The part is the brake ring of a ball joint: it is pressed on a hardened steel ball to lock it. 150 a year.

Put the datum at the ball's centre, z toward the press. The ball's radius is 20 mm. A flat pressure plate, 28 mm across, pushes at z = 18.1 with 1,800 N and must stay centred. The ring slides in a 45.2 mm bore.

It must not turn: a fixed 2.5 mm pin, parallel to z at 19.5 mm radius, reaches down to z = 14.8. The joint may load it with 7 N m in roll.

In front lies a loose stop ring that turns with the ball, its flat top at z = 1.25. On it stands a dog 110 degrees wide, up to z = 3.25. Your part must stop that dog so that it turns 120 degrees each way from the middle, where it is centred 60 degrees round from the pin, counterclockwise as seen from the press. The push is set to hold the joint with a friction as low as 0.1, when wet. The ball must come free when the push ends, also when it is dry and the friction at its highest.

Bronze on a ground steel ball slides without seizing, so the ring is phosphor bronze. Its spherical seat begins 22 degrees from the equator. There tan 22° is 0.40. Dry bronze on steel has a friction of up to about 0.35, so it releases, though with little to spare. Below that the bore opens to 40.5 mm and stays clear of the ball.

The outside is 45.12 mm, 0.08 mm under its bore. A recess 28.4 mm across and 0.5 mm deep centres the pressure plate.

A 2.6 mm hole takes the pin, which is engaged for 3.8 mm. Even the full 7 N m puts only 359 N on it, or 38 MPa on the bronze.

For the stop, a lug 10 degrees wide stands 2 mm down from the ring's foot, opposite the dog's middle position. With the 110 degree dog it leaves 240 degrees of travel. The ring is turned, then the foot is milled away round the lug.

The part in OpenSCAD (millimetres):

```openscad
// Elbow wedge.

$fn = 180;

RUN = 0.04;  // running clearance, off the shaft's diameter
EDGE = 0.3;  // small chamfer
POINT = 0.5 / tan(59);  // height of a 118 degree drill point, in diameters
DOWEL_D = 2.5;
DOWEL_IN = 3.5;
PRESSURE_D = 28;
PRESSURE_T = 1;
PLATE_BACK = 7.2;
BAND = 22;
ELBOW_R = 20;
ELBOW_SKIRT = 45.2;
ELBOW_WEDGE_BORE = 21;
ELBOW_PACK = 18.1;
GUIDE_PIN_R = 19.5;
RIDER_TRACK = 1.55;
RIDER_DOG = 2;
ROLL_LUG = 5;
ROLL_CENTRE = 60;
ELBOW_PIN_L = 14;

WEDGE_RIM = ELBOW_PACK + PRESSURE_T / 2;
ELBOW_PIN_Z = ELBOW_PACK + PLATE_BACK + DOWEL_IN - ELBOW_PIN_L;

d = ELBOW_SKIRT - 2 * RUN;
low = ELBOW_R * sin(BAND);  // height at which the ring begins to bear on the ball
bore = 2 * ELBOW_R + 0.5;
seat = PRESSURE_D + 0.4;
foot = RIDER_TRACK + RIDER_DOG;
ball_top = acos(ELBOW_WEDGE_BORE / 2 / ELBOW_R);  // angle at which the ball's seat meets the bore
steps = 24;
eps = 0.01;

function polar(r, angle) = [r * cos(angle), r * sin(angle)];

// The corners of a sector.
function sector(half_angle, reach, middle = 0) =
    [[0, 0], for (k = [-2, -1, 1, 2]) polar(reach, middle + k * half_angle / 2)];

// A hole that ends in the drill's point.
module drilled(d, depth) {
    rotate_extrude()
        polygon([[0, 2], [d / 2, 2], [d / 2, -depth], [0, -depth - POINT * d]]);
}

// The ring, with its skirt down to the end of the lug.
module ring() {
    rotate_extrude()
        polygon([
            for (i = [0 : steps]) polar(ELBOW_R, BAND + (ball_top - BAND) * i / steps),
            [ELBOW_WEDGE_BORE / 2, ELBOW_PACK],
            [seat / 2, ELBOW_PACK],
            [seat / 2, WEDGE_RIM],
            [d / 2 - EDGE, WEDGE_RIM],
            [d / 2, WEDGE_RIM - EDGE],
            [d / 2, foot - RIDER_DOG],
            [bore / 2, foot - RIDER_DOG],
            [bore / 2, low - 1.5]
        ]);
}

difference() {
    ring();

    // the lug that stops the dog
    translate([0, 0, foot - RIDER_DOG - 1])
        linear_extrude(RIDER_DOG + 1)
            difference() {
                circle(d = d + 2);
                polygon(sector(ROLL_LUG, d, ROLL_CENTRE + 180));
            }

    translate([GUIDE_PIN_R, 0, WEDGE_RIM])
        drilled(DOWEL_D + 0.1, WEDGE_RIM - ELBOW_PIN_Z + 0.5);
}
```
